Design the rear end of a drone's upper body. It carries a light bar, lets air through and gives access to a service socket. Measure heights from the hull's top edge, and distances back from its rear face.

- The hull's rear is 132 mm wide. Two M3 inserts sit 40 mm either side of centre, 18 mm below the top edge.
- Light bar: 96 x 6.4 x 2.5 mm, centred at the inserts' height, with its leads in the middle.
- Service socket: its body is 23.8 x 8.8 mm, centred 11.5 mm above the top edge, and its flange lies just behind the rear face's plane.
- A rubber plug shuts it off: 16 mm high, 34 mm wide below and 46 above, 7 mm deep.
- Two vents, each backed by a 20 x 22 mm mesh.
- The canopy ends 37 mm ahead of the hull's rear face.
- A raised rim on the hull ends 8 mm ahead of that face. Its foam seal, 2 mm thick when squeezed, lies under the tail's roof and under the joint with the canopy.
- An arm stub leaves the hull beside each rear corner.
- Rain and dust; red like the canopy. 120 a year.

So many recesses in a thin faceted shell suit powder printing at 120 a year. The material is PA12, painted.

The inserts lie behind the light bar, and I make use of that. The lower part is a solid band, 7 mm thick, with a 2.5 mm groove for the bar. Inside the groove the two screw heads sink in and bear on 2 mm of nylon, so the bar hides them once it is glued in. A 4.5 mm hole takes its leads.

Above, the rear wall is 3.5 mm. The plug's recess has its own surround and a floor 7 mm down, with a window for the socket. Each vent is a panel sunk 1.8 mm with five slots, 16 x 2 mm, narrow enough to stop fingers and stones; the mesh behind is there to hold back spray. The front edge keeps 0.4 mm from the canopy's line.

The part in CadQuery (millimetres):

```python
"""Tail. Drawn in the aircraft's frame: z is the height above the floor, with the hull's top edge at 503, and y runs to the rear, with the hull's rear face at 194."""

import math
import cadquery as cq

ARMS = 6
ARM_Z = 450
DIHEDRAL = 5
CLEAR = {2.5: 2.9, 3: 3.4, 4: 4.5, 5: 5.5}  # clearance holes
HULL_X, HULL_Y, HULL_END_X, HULL_REAR = 129, 102, 66, 194
HULL_TOP = 503
HULL_CORNER = 16
CORNER_STUB = [(155, 45, 36, -36, 13), (205, 31, 28, -28, 14)]
CANOPY_TOP = 555
CANOPY_WALL = 2
CANOPY_BLEND = 18
SEAM = 0.4
HAUNCH, REAR_EAVE, REAR_NOTCH = (78, 112, 554), (130, 102, 510), (106, 128, 522)
FACETS = [(HAUNCH, REAR_EAVE, REAR_NOTCH), ((74, 150, 551), REAR_NOTCH, (74, 188, 511))]
TAIL_Y = 201
TAIL_LOW = 476
EDGE = [(107, 128), (74, 186), (66, TAIL_Y)]  # in plan
TAIL_SEAM = 157
WELL_X, WELL_Z = 66, 549  # the sunk deck under parachute and mast
LAMP_Z = 485
HATCH_Z = 513
HATCH_SEAT = 194
TAIL_SCREWS = [(-40, LAMP_Z), (40, LAMP_Z)]


def both_sides(half):
    """A closed outline from its right half."""
    return [*half, *[(-x, y) for x, y in reversed(half)]]


def prism(workplane, points, length, inset=0, radius=0):
    sketch = workplane.polyline(points).close()
    if inset:
        sketch = sketch.offset2D(-inset, "intersection")
    body = sketch.extrude(length)
    if radius:
        body = body.edges(cq.selectors.ParallelDirSelector(workplane.plane.zDir)).fillet(radius)
    return body


def from_rear(y):
    """A workplane in x and z at y, extruding forwards."""
    return cq.Workplane("XZ", origin=(0, y, 0))


def block(x0, x1, y0, y1, z0, z1):
    return cq.Workplane("XY").box(x1 - x0, y1 - y0, z1 - z0, centered=False).translate((x0, y0, z0))


def rounded(x0, x1, z0, z1, y0, y1, r):
    return prism(from_rear(y1), [(x0, z0), (x1, z0), (x1, z1), (x0, z1)], y1 - y0, radius=r)


def stub_section(s, half, top, bottom, r):
    """A rounded rectangle."""
    corners = [(half - r, bottom + r), (half - r, top - r), (r - half, top - r), (r - half, bottom + r)]

    def at(c, a):
        y = c[0] + r * math.cos(math.radians(a))
        z = c[1] + r * math.sin(math.radians(a))
        return cq.Vector(s + z * math.tan(math.radians(DIHEDRAL)), y, z)  # so that the flanks leave the mould

    edges = []
    for k in range(4):
        c, n, a = corners[k], corners[(k + 1) % 4], 90 * k
        edges.append(cq.Edge.makeLine(at(c, a), at(n, a)))
        edges.append(cq.Edge.makeThreePointArc(at(n, a), at(n, a + 45), at(n, a + 90)))
    return cq.Wire.assembleEdges(edges)


def corner_stub(k):
    stub = cq.Solid.makeLoft([stub_section(*row) for row in CORNER_STUB], True)
    turn = cq.Location(cq.Vector(0, 0, ARM_Z), cq.Vector(0, 0, 1), 360 / ARMS * k)
    tilt = cq.Location(cq.Vector(0, 0, 0), cq.Vector(0, 1, 0), -DIHEDRAL)
    return stub.moved(turn * tilt)


def facet_planes(inset):
    for a, b, c in FACETS:
        for side in (1, -1):
            p, q, r = (cq.Vector(side * v[0], v[1], v[2]) for v in (a, b, c))
            normal = (q - p).cross(r - p).normalized()
            normal = normal * math.copysign(1, normal.z)
            yield cq.Plane(origin=p - normal * inset, normal=normal)


def roof_core():
    """The canopy's rear facets, sunk by the radius that blends them."""
    core = (
        cq.Workplane("YZ")
        .polyline([(100, 420), (230, 420), (230, 514), (148, CANOPY_TOP), (100, CANOPY_TOP)])
        .close()
        .offset2D(-CANOPY_BLEND, "intersection")
        .extrude(200, both=True)
    )
    for plane in facet_planes(CANOPY_BLEND):
        core = core.cut(cq.Workplane(plane).rect(600, 600).extrude(300))
    return core.solids()


def roof(inset=0):
    """All that lies under the canopy's skin, run on beyond its edge."""
    core = roof_core()
    return core.shell(CANOPY_BLEND - inset).union(core)


def canopy_walls(inset=0):
    """The upright faces of the tail."""
    return prism(cq.Workplane("XY", origin=(0, 0, 440)), both_sides(EDGE), 130, inset, 6 - inset)


def well(grow=0):
    return (
        cq.Workplane("XY", origin=(0, 0, WELL_Z - grow))
        .polyline(both_sides([(WELL_X, 110), (WELL_X - 14, 190)]))
        .close()
        .offset2D(grow - 3, "intersection")
        .extrude(14, taper=-25)
    )


def hatch(y0, y1, inset=0):
    points = both_sides([(17, HATCH_Z - 7.5), (23, HATCH_Z + 8.5)])
    return prism(from_rear(y1), points, y1 - y0, inset, 3 - inset)


canopy_room = roof(CANOPY_WALL).cut(well(CANOPY_WALL))
room = (
    canopy_walls(3.5)
    .intersect(canopy_room)
    .cut(block(-140, 140, HULL_REAR - 10, TAIL_Y, 440, LAMP_Z + 5))
    .cut(hatch(HATCH_SEAT - 2, TAIL_Y, -1.5))
)
ahead = block(-140, 140, TAIL_SEAM - 10, EDGE[-2][1] + 0.5, 440, 570).intersect(canopy_room)
hull = prism(
    cq.Workplane("XY", origin=(0, 0, 440)),
    both_sides([(HULL_X, HULL_Y), (HULL_END_X, HULL_REAR)]),
    HULL_TOP + 0.5 - 440,
    radius=HULL_CORNER,
)

tail = (
    canopy_walls()
    .intersect(roof())
    .cut(well())
    .intersect(block(-140, 140, TAIL_SEAM + SEAM, TAIL_Y + 5, TAIL_LOW, 570))
    .cut(room)
    .cut(ahead)
    .cut(hull)
    .cut(corner_stub(1))
    .cut(corner_stub(2))
    .cut(hatch(HATCH_SEAT, TAIL_Y + 1))
    .cut(rounded(-12, 12, HATCH_Z - 3, HATCH_Z + 6, HATCH_SEAT - 3, HATCH_SEAT, 2))
    .cut(rounded(-48.2, 48.2, LAMP_Z - 3.4, LAMP_Z + 3.4, TAIL_Y - 2.5, TAIL_Y + 1, 3))
    .cut(from_rear(TAIL_Y).pushPoints(TAIL_SCREWS).circle(6.2 / 2).extrude(5))
    .cut(from_rear(TAIL_Y).pushPoints(TAIL_SCREWS).circle(CLEAR[3] / 2).extrude(8))
    .cut(from_rear(TAIL_Y).center(0, LAMP_Z).circle(4.5 / 2).extrude(8))  # the lamp's leads
)

# vents
vent = prism(from_rear(TAIL_Y + 1), [(25, 493), (55, 493), (53, 519), (32, 519)], 2.8, radius=4)
slots = from_rear(TAIL_Y).center(42, 506).rarray(1, 4, 1, 5).rect(16, 2).extrude(4)
for tool in (vent, slots):
    tail = tail.cut(tool).cut(tool.mirror("YZ"))

result = tail
```
